- Stands on a robot's sole and holds the servo that rolls the foot.
- Datum: middle of the bottom edge, on the sole's top face.
- Sole: 3 mm thick, with slots 6.25 × 3.25 mm at 10 mm either side. An M3 screw comes up the middle and ends 5.7 mm above the sole.
- Servo: on its side, shaft axis 19 mm up and 5.3 mm to one side of the middle; the other foot has it on the opposite side. Case 22.8 × 12.2 mm, centred on the middle. The ears lie on the rear face, with M2 holes 27.8 mm apart, and the gear cap points forward.
- The leg swings round the shaft; above the shaft's height, nothing on this part may reach more than 24 mm from the shaft axis.
- Load: 0.18 N m at stall.
- Quantity: 10,000 a year, the same piece in both feet.

The servo's window is the heart of this plate: 23.1 × 12.6 mm, centred 19 mm up. Since the window sits on the centreline, the plate is symmetrical and fits either foot.

At stall the two ear screws share 0.18 N m over 27.8 mm, or 6.5 N each. Their 2.2 mm holes have only 1.25 mm of plate toward the window and the same toward the side edge. The servo's own ears fix the first figure. The width of 32.5 mm sets the second to match.

The height is 29.5 mm, which leaves 4.2 mm above the window. With 5 mm corners the farthest point above the shaft is 22.4 mm from it, inside the 24 mm allowed.

Two 6 mm tabs and a T-slot with an M3 nut hold the plate upright. The slot ends 4.2 mm below the window. It is one laser cut in 3 mm acrylic.

CAD program (build123d, mm):

```python
"""Ankle upright."""

from build123d import *

T = 3  # cast acrylic sheet
TAB_LEAD = 0.4  # chamfer on the tabs' corners
M2_HOLE = 2.2
TSLOT_W = 3.2
TSLOT_DEPTH = 8.5
NUT_SEAT = 2.7  # from a plate's shoulder to the nut in its T-slot
POCKET_W, POCKET_H = 5.8, 2.6  # takes an ISO 4032 M3 nut
SERVO_L, SERVO_W = 22.8, 12.2
SERVO_PITCH = 27.8
SERVO_WINDOW = (SERVO_L + 0.3, SERVO_W + 0.4)
ANKLE_H = 19  # above the sole
UPRIGHT_W, UPRIGHT_H, UPRIGHT_R = 32.5, 29.5, 5
UPRIGHT_TAB_W, UPRIGHT_TAB_PITCH = 6, 20
ABOVE = (Align.CENTER, Align.MIN)
BELOW = (Align.CENTER, Align.MAX)


def t_slot(depth=TSLOT_DEPTH):
    """Screw channel and nut pocket, running up from a shoulder at y = 0."""
    with BuildSketch() as slot:
        Rectangle(TSLOT_W, depth, align=ABOVE)
        with Locations((0, NUT_SEAT)):
            Rectangle(POCKET_W, POCKET_H, align=ABOVE)
    return slot.sketch


def tabs(width, pitch):
    """Two tabs below a shoulder at y = 0."""
    with BuildSketch() as pair:
        with GridLocations(pitch, 0, 2, 1):
            Rectangle(width, T, align=BELOW)
        chamfer(pair.vertices().group_by(Axis.Y)[0], TAB_LEAD)
    return pair.sketch


def servo_seat():
    """Window and ear holes for a micro servo that lies along x."""
    with BuildSketch() as seat:
        Rectangle(*SERVO_WINDOW)
        with GridLocations(SERVO_PITCH, 0, 2, 1):
            Circle(M2_HOLE / 2)
    return seat.sketch


with BuildPart() as plate:
    with BuildSketch() as outline:
        Rectangle(UPRIGHT_W, UPRIGHT_H, align=ABOVE)
        fillet(outline.vertices().group_by(Axis.Y)[-1], UPRIGHT_R)
        add(tabs(UPRIGHT_TAB_W, UPRIGHT_TAB_PITCH))
        add(t_slot(), mode=Mode.SUBTRACT)
        with Locations((0, ANKLE_H)):
            add(servo_seat(), mode=Mode.SUBTRACT)
    extrude(amount=T)

result = plate.part
```
